A robot's motor cables rise through the middle of its swing drive, and they need a fixed guard against the gears and grease around them. Zero is the machined underside of the base's deck, with heights counted upward. The deck has a 100 mm bore from 0 to 25 mm and, on its underside, four M6 threads on a 122 mm circle; the face there is 144 mm across. From 28 to 255 mm a sleeve with a 106 mm bore spins round the guard at up to 555 rpm. From 265 to 277 mm a lip seal for a 100 mm shaft, carried by the turret, runs on it at up to 95°/s. The turret's boss ends at 278 mm. Leave the cables at least 85 mm of clear bore; they twist half a turn each way. One per robot, 1,000 a year.

One diameter serves the deck's bore, the spinning sleeve and the seal: 99.96 mm. It slides into the 100 mm bore, which centres it, and leaves 3 mm to the sleeve. The bore is 88.9 mm, so the wall is 5.5 mm.

The tube reaches 284 mm, 6 mm above the boss, so dirt lying there doesn't fall in among the cables. A 0.5 mm chamfer breaks the edge, but it leaves the end 98.96 mm across, and the seal's free lip is only about 98.5 mm. So the seal must go on over a smooth tapered fitting sleeve, or its lip may fold. Both mouths are flared, to 100 mm below and 95 mm above, so that twisting cables don't rub on a sharp rim.

A 138 mm flange, 6 mm thick, takes the four screws from below. Liquid gasket seals it to the deck, as the sliding fit above it would let grease through. I turn it all from hollow C45 bar, so pilot and seal track are concentric. The seal rubs at only 0.08 m/s, so its track needs no hardening. But it must be polished after turning, to Ra 0.2 to 0.8 µm, as spiral tool marks would wear the lip and carry grease past it. The steel is blackened.

CAD program (CadQuery, mm):

```python
"""Cable tube."""

import cadquery as cq

CLEARANCE = {6: 6.6}  # ISO 273, medium
SLIP = 0.04
LEAD = 0.5  # lead-in chamfer

FLANGE = 138 / 2
OUTSIDE = (100 - SLIP) / 2
BORE = 88.9 / 2

result = (
    cq.Workplane("XZ")
    .polyline(
        [
            (100 / 2, -6),
            (FLANGE - LEAD, -6),
            (FLANGE, -6 + LEAD),
            (FLANGE, -LEAD),
            (FLANGE - LEAD, 0),
            (OUTSIDE, 0),
            (OUTSIDE, 284 - LEAD),
            (OUTSIDE - LEAD, 284),
            (95 / 2, 284),
            (BORE, 280),
            (BORE, 0),
        ]
    )
    .close()
    .revolve(360, (0, 0), (0, 1))
    .faces("<Z")
    .workplane(origin=(0, 0, -6))
    .polarArray(122 / 2, 45, 360, 4)
    .hole(CLEARANCE[6])
)
```
